Design the driving half of the coupling between a robot vacuum's belt drive and its removable brush, which the owner swings in by hand at a tilt of 5.5°. Measured along the axis from the brush-side face of the drive's bearing, whose inner ring is 5.6 mm across, the case wall ends at 1 mm and has a 7 mm hole for the hub; from there to 3.5 mm the hub turns in a wider opening, 22.6 mm across in the case's tongue above and 22.2 mm in the brush housing below; the 4 mm shaft, with a flat 1.4 mm from its axis, ends at 8.8 mm; and the brush's end piece begins at 5.3 mm, with a centring bore that narrows from 10.6 mm at its mouth to 9.16 mm at 7.7 mm, and six radial slots, 3 mm wide and out to radius 7.5, ending at 11.8 mm. It carries 0.08 N m at about 1,300 rpm, and 0.3 N m in a jam, amid hair and grit, and the plant needs 200,000 a year.

Centring and driving are kept apart. A 9 mm nose centres the brush, and six dogs, 2.4 mm wide and out to radius 7, turn it. The dogs have 0.3 mm at each side in their slots. Nose and dogs both taper at the tip, and the bore fits the nose closely over only 1.3 mm, so a tilted brush finds its way on.

In a jam each dog takes 300 / (6 × 5.75) = 9 N, which is little for acetal. The mould's two halves part along the axis, with no side core.

Behind the dogs a 21 mm disc nearly fills the opening, with 0.8 mm to the case above and 0.6 mm to the housing below, and hinders hair on its way to the bearing. A 5.6 mm spigot touches only the bearing's inner ring.

The weak point is the D-shaped press fit, which grips the shaft over 6.7 mm. The flat sees about 18 MPa in normal running but some 70 MPa in a jam, about acetal's yield. The press fit has to share that load, and this must be tested.

The part in build123d (millimetres):

```python
"""Brush hub. Six dogs drive the brush with their flat sides; the nose between them centres it.

z runs along the axis toward the brush; the bearing's brush-side face lies at z = -129.
"""

import math
from build123d import *

DRAFT = 0.5
CORE_LAND = 7.5  # the longest hole that is moulded without draft
TIGHT = 0.99  # a seat in plastic, as a share of the steel pin that is pressed into it
CORE_D = 21
DRIVE_X0 = -128
DOGS, DOG_R, DOG_W, PILOT_NOSE_D = 6, 7, 2.4, 9  # the brush's coupling
HUB_X = -124
DRIVE_BEARING_XS = (-133, -146.2)


def polar(r, angle, about=(0, 0)):
    return about[0] + r * math.cos(math.radians(angle)), about[1] + r * math.sin(math.radians(angle))


def slope(height, angle=DRAFT):
    return height * math.tan(math.radians(angle))


def closed(runs):
    """A face from points and three-point arcs, joined by straight lines."""
    edges = []
    for run, following in zip(runs, runs[1:] + runs[:1]):
        if len(run) == 3:
            edges.append(Edge.make_three_point_arc(*run))
        if math.dist(run[-1], following[0]) > 1e-6:
            edges.append(Edge.make_line(run[-1], following[0]))
    face = Face(Wire(edges))
    return face if face.normal_at().Z > 0 else -face


def outline(*corners):
    """A face through the corners (x, y); (x, y, r) is rounded."""
    runs = []
    for before, corner, after in zip(corners[-1:] + corners[:-1], corners, corners[1:] + corners[:1]):
        at, r = Vector(corner[:2]), corner[2] if len(corner) > 2 else 0
        a, b = (Vector(before[:2]) - at).normalized(), (Vector(after[:2]) - at).normalized()
        half = math.radians(a.get_angle(b)) / 2
        points = [at + a * (r / math.tan(half)), at + (a + b).normalized() * (r / math.sin(half) - r), at + b * (r / math.tan(half))] if r else [at]
        runs.append([(p.X, p.Y) for p in points])
    return closed(runs)


def oblong(x0, x1, y0, y1, r=0):
    return outline((x0, y0, r), (x1, y0, r), (x1, y1, r), (x0, y1, r))


def flatted(d):
    """A shaft's section, with its flat."""
    return closed([[polar(d / 2, 45), polar(d / 2, 180), polar(d / 2, -45)]])


def tapered(face, root, tip, draft=DRAFT):
    """The face at height root, narrowing toward height tip. Four drafts are for the -x, +x, -y and +y side."""
    plane = Plane((0, 0, root), z_dir=(0, 0, tip - root))
    solid = Solid.extrude(Pos(0, 0, root) * face, (0, 0, tip - root))
    flanks = lambda: [f for f in solid.faces() if abs(f.normal_at().Z) < 0.7]
    if isinstance(draft, tuple):
        for way, angle in zip([(-1, 0, 0), (1, 0, 0), (0, -1, 0), (0, 1, 0)], draft):
            solid = solid.draft([max(flanks(), key=lambda f: f.normal_at().dot(Vector(way)))], plane, angle) if angle else solid
        return solid
    return solid.draft(flanks(), plane, draft) if draft else solid


class Slab(BasePartObject):
    """A drafted extrusion of a face along the plane's normal; both: and its mirror image on the left."""

    def __init__(self, face, root, tip, draft=DRAFT, plane=Plane.XY, both=False, mode=Mode.ADD):
        solid = plane.location * tapered(face, root, tip, draft)
        super().__init__(Part([solid, solid.mirror(Plane.YZ)]) if both else solid, mode=mode)


class Block(Slab):
    """A drafted rectangular extrusion."""

    def __init__(self, x0, x1, y0, y1, root, tip, r=0, **words):
        super().__init__(oblong(x0, x1, y0, y1, r), root, tip, **words)


class Post(BasePartObject):
    """A round boss or hole with diameter d at its root."""

    def __init__(self, d, root, tip, draft=DRAFT, plane=Plane.XY, mode=Mode.ADD):
        base, height = Plane((0, 0, root), x_dir=(1, 0, 0), z_dir=(0, 0, tip - root)), abs(tip - root)
        solid = Solid.make_cone(d / 2, d / 2 - slope(height, draft), height, base) if draft else Solid.make_cylinder(d / 2, height, base)
        super().__init__(plane.location * solid, mode=mode)


class Bore(BasePartObject):
    """A hole from its mouth, with a lead-in."""

    def __init__(self, d, mouth, end, lead=0.0, draft=0.0, plane=Plane.XY):
        way = math.copysign(1, end - mouth)
        rim = [(0, mouth - way), (d / 2 + lead, mouth - way), (d / 2 + lead, mouth), (d / 2, mouth + way * lead)] if lead else [(0, mouth), (d / 2, mouth)]
        super().__init__(plane.location * Solid.revolve(Plane.XZ * outline(*rim, (d / 2 - slope(abs(end - mouth), draft), end), (0, end)), 360, Axis.Z), mode=Mode.SUBTRACT)


class Turned(BasePartObject):
    """A section of corners (r, z) revolved about z."""

    def __init__(self, *corners, mode=Mode.ADD):
        super().__init__(Solid.revolve(Plane.XZ * outline(*corners), 360, Axis.Z), mode=mode)


CUT = dict(mode=Mode.SUBTRACT)

seat_x, r = DRIVE_BEARING_XS[0] + 4, PILOT_NOSE_D / 2
with BuildPart() as hub:
    Post(CORE_D, DRIVE_X0 + 0.8, HUB_X - 1)
    Post(5.6, DRIVE_X0 + 0.8, seat_x, draft=0)
    Turned((0, HUB_X - 1), (r, HUB_X - 1), (r, HUB_X + 4), (r - 0.8, HUB_X + 6.2), (0, HUB_X + 6.2))
    with PolarLocations(0, DOGS):
        Block(3, DOG_R, -DOG_W / 2, DOG_W / 2, HUB_X - 1, HUB_X + 4.8)
        Block(3, DOG_R - 0.1, 0.1 - DOG_W / 2, DOG_W / 2 - 0.1, HUB_X + 4.8, HUB_X + 6, draft=30)
    Slab(flatted(4 * TIGHT), seat_x, HUB_X + 7, draft=0, **CUT)
    Bore(4.05, seat_x, seat_x + 0.8, 0.3)
    Post(4.3, HUB_X + 7, seat_x + CORE_LAND, draft=1, **CUT)

result = hub.part
```
